- Lid of a robot's tub and base for its cargo bin. Rain must run off outside the tub.
- Datum: ground under the robot's middle; x to the tail. The tub is 990 x 520 mm; its squeezed seal ends at z 498.
- Bin bolts M6 at x ±100, ±300, y ±239.
- Service opening: tray 380 x 352 mm and battery, x 207 to 293, y ±118, lift out. The hatch's M6 screws stand at y ±209 (x ±100, ±300) and x ±313 (y ±70).
- Payload on the hatch: 490 N.
- Cable glands: M32 at (-370, 0); M16 at (370, 0), (370, ±32), (-420, 12). Scanner: M3 at (-461, ±18).
- Fender brackets inside the side edges: M4 at x ±224, ±435, z 481. The fenders' tops are at z 463, dipping amidships.
- Produced at 60 a year.

A single folded sheet covers the tub without welded seams. I take 5052-H32 of 2 mm, laser-cut, bent and powder coated.

The top is 1,000 x 540 mm, so its folded edges hang outside the tub and drip clear of the seal. The side skirts are 33 mm deep, 8 mm from the tub wall, and deepen to 58 mm amidships, where the fenders dip. Slots of 7 x 4.5 mm take the bracket screws with some play. Both ends fold down at 47° to a shallow point.

The opening is 600 x 392 mm: tray and battery pass, the battery with 7 mm to spare at its end. Along the sides, hatch screws and bin bolts are only 30 mm apart, so the payload there crosses a short strip before it reaches the tub. The hatch screws enter blind clinch nuts, which keep water from running through the threads into the tub.

CAD program (CadQuery, mm):

```python
"""Deck. Lid of the tub, with notched, slotted skirts and pointed bevels. z = 0 is its top face, 500 mm above the ground."""

from math import cos, radians, sin, tan
import cadquery as cq

T_BODY = 2
CORNER_GAP = 0.5
CLEAR = {3: 3.4, 4: 4.5, 5: 5.5, 6: 6.6, 8: 9, 10: 11}  # clearance holes
CLINCH = {4: (5.4, 7.9, 2), 5: (6.4, 8.7, 2), 6: (8.7, 11, 4)}  # hole, body, height
FOAM_EYE = 26
GLAND_HOLE = 16.3
RISER_HOLE = 32.3
DECK_Z = 500
GASKET_Y = 239
BOLT_X = (-300, -100, 100, 300)
BIN_BOLTS = [(x, s * GASKET_Y) for s in (-1, 1) for x in BOLT_X]
DECK_X, DECK_Y, SKIRT = 500, 270, 33
BEVEL, BEVEL_L, BEVEL_POINT = 47, 41, 62
APRON = (165, 143, 58)  # half length above and below, depth
VENT_X, VENT_PITCH, VENTS, VENT_Z, VENT_SIZE = 18, 22.5, 6, 457, (17, 6)
NOTCH_X, NOTCH_W, NOTCH_H = (254, 395), 18, 20
SKIRT_SCREW_X, SKIRT_SCREW_Z, SKIRT_SLOT = (-435, -224, 224, 435), 481, 7
LIDAR_X = -461
LIDAR_SCREW_Y = 18
RISER_X = 370
TAIL_LEAD_Y = 32
LIDAR_LEAD = (-420, 12)
TAIL_LEADS = [(RISER_X, s * TAIL_LEAD_Y) for s in (0, 1, -1)]
HATCH_X, HATCH_Y, HATCH_END_Y, HATCH_RIM = 313, 209, 70, FOAM_EYE / 2  # the line of the service hatch's screws
HATCH_SCREWS = [(x, s * HATCH_Y) for s in (-1, 1) for x in BOLT_X] + [(s * HATCH_X, y) for s in (-1, 1) for y in (-HATCH_END_Y, HATCH_END_Y)]

BEND_R = 2 * T_BODY  # outside radius of the bends
SKIRT_SETBACK = BEND_R  # from the sharp corner to the start of the bend
BEVEL_SETBACK = BEND_R * tan(radians(BEVEL / 2))


def bend(section, width, angle):
    """The bend of a flange, from the plane of its section at the plate's edge: x along the fold, y up."""
    return (
        cq.Workplane(section)
        .moveTo(0, -T_BODY / 2)
        .rect(width, T_BODY)
        .revolve(angle, (0, -BEND_R), (-1, -BEND_R))
    )


def mirrored(*points):
    """An outline that is symmetric about y, from its right half."""
    return [*points, *[(-x, y) for x, y in reversed(points) if x]]


# plate, with bend reliefs at its corners
half = DECK_Y - T_BODY - CORNER_GAP
hatch = (
    cq.Workplane("XY")
    .rect(2 * (HATCH_X - HATCH_RIM), 2 * (HATCH_Y - HATCH_RIM))
    .extrude(-T_BODY)
    .edges("|Z")
    .fillet(HATCH_RIM)
)
deck = (
    cq.Workplane("XY")
    .rect(2 * (DECK_X - BEVEL_SETBACK), 2 * (DECK_Y - SKIRT_SETBACK))
    .extrude(-T_BODY)
    .rarray(2 * DECK_X, 2 * DECK_Y, 2, 2)
    .rect(2 * 4, 2 * (SKIRT_SETBACK + T_BODY))
    .cutBlind(-T_BODY)
    .rarray(2 * DECK_X, 2 * DECK_Y, 2, 2)
    .rect(2 * (BEVEL_SETBACK + T_BODY), 2 * (DECK_Y - half + 4))
    .cutBlind(-T_BODY)
    .cut(hatch)
)
for points, d in ((BIN_BOLTS, CLEAR[6] + 1.4), (HATCH_SCREWS, CLINCH[6][0]), ([(-RISER_X, 0)], RISER_HOLE), ([*TAIL_LEADS, LIDAR_LEAD], GLAND_HOLE),
                  ([(LIDAR_X, s * LIDAR_SCREW_Y) for s in (-1, 1)], CLEAR[3])):
    deck = deck.pushPoints(points).circle(d / 2).cutBlind(-T_BODY)

# skirts
run, drop = BEVEL_L * cos(radians(BEVEL)), SKIRT
notches = [p for x in reversed(NOTCH_X) for p in ((x + NOTCH_W / 2, drop), (x + 1.5, drop - NOTCH_H), (x - 1.5, drop - NOTCH_H), (x - NOTCH_W / 2, drop))]
outline = mirrored((DECK_X + run * SKIRT_SETBACK / (drop - 3), SKIRT_SETBACK), (DECK_X + run, drop - 3), (DECK_X + run, drop), *notches,
                   (APRON[0], drop), (APRON[1], APRON[2]))
skirt = (
    cq.Workplane(cq.Plane(origin=(0, DECK_Y, 0), xDir=(1, 0, 0), normal=(0, 1, 0)))
    .polyline(outline)
    .close()
    .extrude(-T_BODY)
    .pushPoints([(x, DECK_Z - SKIRT_SCREW_Z) for x in SKIRT_SCREW_X])
    .slot2D(SKIRT_SLOT, CLEAR[4])
    .cutBlind(-T_BODY)
)
for e in (-1, 1):
    skirt = (
        skirt.pushPoints([(e * (VENT_X + k * VENT_PITCH), DECK_Z - VENT_Z) for k in range(VENTS)])
        .slot2D(*VENT_SIZE, -e * 45)
        .cutBlind(-T_BODY)
    )
skirt_edge = cq.Plane(origin=(0, DECK_Y - SKIRT_SETBACK, 0), xDir=(1, 0, 0), normal=(0, -1, 0))
skirt = skirt.union(bend(skirt_edge, 2 * (DECK_X - 4), 90))

# bevels
outline = mirrored((half - 4, BEVEL_SETBACK), (half - 4, 8), (half, 8), (half, BEVEL_L), (0, BEVEL_POINT))
leaf = cq.Sketch().polygon([*outline, outline[0]]).vertices(">Y or >>Y[-2]").fillet(4)
bevel_edge = cq.Plane(origin=(DECK_X - BEVEL_SETBACK, 0, 0), xDir=(0, -1, 0), normal=(-1, 0, 0))
bevel = (
    cq.Workplane(cq.Plane(origin=(DECK_X, 0, 0), xDir=(0, -1, 0), normal=(sin(radians(BEVEL)), 0, cos(radians(BEVEL)))))
    .placeSketch(leaf)
    .extrude(-T_BODY)
    .union(bend(bevel_edge, 2 * (half - 4), BEVEL))
)

result = (
    deck.union(skirt)
    .union(skirt.mirror("XZ"))
    .union(bevel)
    .union(bevel.mirror("YZ"))
)
```
